- Slides in a steel track and guides one end of the crosshead that drives a couch's scissor lift.
- Datum: the pin's axis; x along the track.
- Pin: 34.94 mm in diameter, fixed in the crosshead. It must not turn in this part, so that the track keeps the crosshead level.
- Track: 20 mm thick, slot 50.2 high with 5.5 mm corner radii. At either end of travel, 38 mm are free from the pin's axis to the slot's end.
- Neighbours on both sides lie 20.1 mm apart.
- Load: up to 4 kN vertical, from the lift's peak load plus a patient at the couch's edge.
- Motion: 184 mm at up to 12 mm/s, a few dozen times a day; seldom greased.
- 30 a year.

Slow sliding on steel with little grease calls for phosphor bronze. At 30 a year the simplest form is a slice of rectangular bar, sawn oversize, faced on both sides to 20 mm (+0/−0.1), bored, and milled round its outline. A saw alone can't hold the 0.1 mm of room between the neighbours, and stock bar has nearly sharp corners, which would foul the slot's radii at the end of travel.

The finished shoe is 70 × 50 mm. Its height leaves 0.2 mm of play in the slot, and its length leaves 3 mm at each end of travel. Its 7 mm corners clear the slot's 5.5 mm radii, so the flats bear and the corners never jam.

About 56 mm of each flat touches the track: 4,000/(56 × 20) = 3.6 MPa. On the pin it is 4,000/(35 × 20) = 5.7 MPa. Both are low for bronze.

The bore is 35 mm. From one end face an M8 thread runs in to it along the shoe's length, for a set screw that locks the pin. A 16 mm screw ends 1.5 mm inside the face, so it can't strike the slot's end.

The part in build123d (millimetres):

```python
"""Lower shoe."""

from build123d import *

def pair(size, centre=0):
    return (centre - size, centre + size)


def boss(d, start, end, points=((0, 0),), plane=Plane.XY, mode=Mode.ADD):
    """Round bosses square to a plane, between two offsets from it."""
    add([Solid.make_cylinder(d / 2, end - start, Plane(plane.from_local_coords((*p, start)), plane.x_dir, plane.z_dir)) for p in points], mode=mode)


def bore(d, start, end, points=((0, 0),), plane=Plane.XY):
    boss(d, start, end, points, plane, Mode.SUBTRACT)


def outline(corners, radius=0):
    with BuildSketch(mode=Mode.PRIVATE) as shape:
        area = sum(a[0] * b[1] - b[0] * a[1] for a, b in zip(corners, corners[1:] + corners[:1]))
        Polygon(*(corners if area > 0 else corners[::-1]), align=None)
        if radius:
            fillet(shape.vertices(), radius)
    return shape.sketch


def box(x0, x1, y0, y1):
    return [(x0, y0), (x1, y0), (x1, y1), (x0, y1)]


def plate(corners, thickness, radius=0):
    add(Solid.extrude(outline(corners, radius).face(), (0, 0, thickness)))


LINK_T = 20
PIN_D = 35
SHOE_L, SHOE_H, SHOE_R = 70, 50, 7


def make_upper_shoe():
    with BuildPart() as shoe:
        plate(box(*pair(SHOE_L / 2), *pair(SHOE_H / 2)), LINK_T, SHOE_R)
        bore(PIN_D, 0, LINK_T)
    return shoe.part


with BuildPart() as shoe:
    add(make_upper_shoe())
    bore(8, 0, SHOE_L, [(0, LINK_T / 2)], Plane.YZ)

result = shoe.part
```
